Design one half of a two-part clamp that joins a crossbar to a leg in a drone's landing gear. Both are 18 mm tubes with their axes in the clamp's parting plane, 110° apart measured from bar to leg on this half. Measure along the bar from the crossing of the axes: the bar's end is at 13.5 mm, and a hole for an M3 through bolt, square to the parting plane, is at 18 mm. The facing half brings the bolt's head, and two 2.9 mm tapping screws at 36 mm, 14.5 mm either side of the bar, which reach 6.9 mm past the parting plane. It stops 0.3 mm short of that plane. A hard landing pulls the bar out with 112 N, in wet fields. Every machine has four such clamps, so 12,000 a year.

The tubes meet at a slant, so a one-piece tee would need a core drawn at that angle. A half clamp is open on its face and draws straight out of a simple mould. PA6-GF30 holds its grip and takes tapping screws.

Two half-round channels for the 18 mm tubes lie in shells 24 mm across on the leg and 23.6 mm on the bar, so the walls are about 3 mm. The shell is 36 mm long on the leg and reaches 43 mm along the bar. The face is set back 0.3 mm from the tubes' axes. With the other half that leaves a 0.6 mm gap, so the screws squeeze the tubes and not the halves.

The bolt through the bar carries the pull. Its nut sits in a hexagonal pocket 12 mm from the parting plane, where it can't turn. Two ears, 7 mm high, have 2.45 mm pilot holes right through, so the screws go in 6.6 mm. Their points take up about 2.5 mm of that, which leaves about 4 mm of full thread.

The part in CadQuery (millimetres):

```python
"""Left crossbar tee half."""

import math
import cadquery as cq

DRAFT = 0.6  # degrees, on every moulded wall
SIDES = (1, -1)
GEAR_D = 18
SPLAY = 20
EAR_HEIGHT = 7
TEE_D, TEE_RUN, TEE_BRANCH, TEE_EAR, TEE_SEAT, TEE_GAP, TEE_BOLT = 24, 36, 43, (36, 14.5), 12, 0.3, 18


def peg(d, start, way, length, draft=DRAFT):
    """A round boss or hole, d across at start."""
    end_radius = d / 2 - length * math.tan(math.radians(draft))
    return cq.Workplane(obj=cq.Solid.makeCone(d / 2, end_radius, length, cq.Vector(*start), cq.Vector(0, 0, way)))


def turned(profile):
    """A profile of (diameter, place along the x axis), revolved."""
    return cq.Workplane("XY").polyline([(h, d / 2) for d, h in profile]).close().revolve(360, (0, 0, 0), (1, 0, 0))


def nut_trap(x, z):
    """Takes an M3 nut or the head of its screw."""
    depth = 5
    growth = depth * math.tan(math.radians(DRAFT)) / math.cos(math.pi / 6)
    return (
        cq.Workplane("XY", origin=(x, 0, z))
        .polygon(6, 2 * 3.3)
        .workplane(offset=depth)
        .polygon(6, 2 * (3.3 + growth))
        .loft(ruled=True)
    )


def make_tee_half(angle, bolt):
    """Half of a clamp whose branch runs along x, with a through bolt at bolt. The ears take the screws' threads."""
    half = TEE_RUN / 2
    ears = [(TEE_EAR[0], k * TEE_EAR[1]) for k in SIDES]

    run = turned([(0, -half), (GEAR_D - 1, -half), (TEE_D, 0.8 - half), (TEE_D, half - 0.8), (GEAR_D - 1, half), (0, half)])
    branch = turned([(0, 0), (TEE_D - 0.4, 0), (TEE_D - 0.4, TEE_BRANCH - 0.8), (GEAR_D - 1, TEE_BRANCH), (0, TEE_BRANCH)])
    tee = run.rotate((0, 0, 0), (0, 0, 1), angle).union(branch)
    for x, y in ears:
        tee = tee.union(peg(9.4, (x, y, EAR_HEIGHT), -1, EAR_HEIGHT, -DRAFT))
    tee = tee.union(peg(9.4, (bolt, 0, TEE_SEAT + 2), -1, 7, -DRAFT))

    run_bore = cq.Workplane("YZ").circle(GEAR_D / 2).extrude(30, both=True).rotate((0, 0, 0), (0, 0, 1), angle)
    branch_bore = cq.Workplane("YZ").circle(GEAR_D / 2).extrude(60)
    tee = tee.cut(run_bore).cut(branch_bore)

    tee = tee.cut(nut_trap(bolt, TEE_SEAT)).cut(peg(3.3, (bolt, 0, 0), 1, TEE_SEAT + 1, -DRAFT))
    for x, y in ears:
        tee = tee.cut(peg(2.45, (x, y, 0), 1, EAR_HEIGHT + 1))

    upper = cq.Workplane("XY", origin=(0, 0, TEE_GAP)).box(120, 120, 30, centered=(True, True, False))
    return tee.intersect(upper)


result = make_tee_half(90 + SPLAY, TEE_BOLT)
```
